A steel frame tube, 47.6 mm across, runs along the floor and bends up to carry a mast. The bend needs stiffening, because users rock the mast.

- Datum: the corner where the axes of the two legs cross. They stand 100.5 degrees apart, in one upright plane.
- The bend has a radius of 100 mm at the axis and takes up 83 mm of each leg.
- The mast's joint is 306 mm up the upright leg. Keep its screws free.
- A housing stands over the floor leg from 215 mm behind the corner.
- Moment about the corner: 365 N·m, reversing.
- The part is fixed for good, and is finished with the frame.
- Quantity: 20,000 a year.

A straight tube across the corner turns the rocking moment into push and pull. I set its axis to meet the upright 237 mm from the corner and the floor leg at 207 mm. That clears the bend, the mast's screws and the housing.

The line then passes 141 mm from the corner. If the brace took the whole moment, it would carry 365 N·m / 0.141 m = 2.6 kN. In S235 tube of 31.75 × 1.5 mm that is 18 MPa, so the thin wall is ample.

The ends meet their hosts at 36.5 and 43 degrees. Each is mitred on the saw, 19.5 mm short of the host's axis, and then notched with a 47.6 mm cutter. The notch sits down on the host, and at the tube's two flanks the mitre leaves up to 1.8 mm for the weld to fill. It is powder coated with the frame.

The part in CadQuery (millimetres):

```python
"""Brace. z runs along its axis, from the upright leg's axis (z = 0) to the floor leg's; x points toward the corner of the two legs."""

import math
import cadquery as cq

INCH = 25.4
TUBE_D = 1.875 * INCH
TUBE_WALL = 1.5
FOOT_Z = 32
REAR_X = 204
SPINE_RISE = 3
BRACE_D = 1.25 * INCH
BRACE_SLOPE = 46
BRACE_TOP = -585
PIVOT_X, PIVOT_Z, MAST_LEAN = -717, 890, 7.5

# Where the brace's axis leaves the upright leg's, in line with the mast, and its length from there to the axis of the floor leg (the spine)
BRACE_X = PIVOT_X - BRACE_TOP * math.sin(math.radians(MAST_LEAN))
BRACE_Z = PIVOT_Z + BRACE_TOP * math.cos(math.radians(MAST_LEAN))
BRACE_L = (
    (BRACE_X - REAR_X) * math.sin(math.radians(SPINE_RISE))
    + (BRACE_Z - FOOT_Z) * math.cos(math.radians(SPINE_RISE))
) / math.sin(math.radians(BRACE_SLOPE - SPINE_RISE))
BRACE_ANGLES = (90 - MAST_LEAN - BRACE_SLOPE, BRACE_SLOPE - SPINE_RISE)


def ear(d, wall, host):
    """How far short of the host tube's axis a coped tube ends."""
    return round(math.sqrt((host / 2) ** 2 - (d / 2 - wall) ** 2) + 0.5, 1)


BRACE_HOSTS = [
    cq.Location((0, 0, 0), (0, 1, 0), BRACE_ANGLES[0]),
    cq.Location((0, 0, BRACE_L), (0, 1, 0), -BRACE_ANGLES[1]),
]  # z along each tube that it meets, x toward that tube
BRACE_EAR = ear(BRACE_D, TUBE_WALL, TUBE_D)

# The host tube, and all that lies beyond the flat ends of the ears
cope = (
    cq.Workplane("XY")
    .box(60, 60, 240, centered=(False, True, True))
    .translate((-BRACE_EAR, 0, 0))
    .union(cq.Workplane("XY").cylinder(240, TUBE_D / 2))
)

brace = (
    cq.Workplane("XY")
    .circle(BRACE_D / 2)
    .circle(BRACE_D / 2 - TUBE_WALL)
    .extrude(BRACE_L)
)
for host in BRACE_HOSTS:
    brace = brace.cut(cq.Workplane(obj=cope.val().moved(host)))

result = brace
```
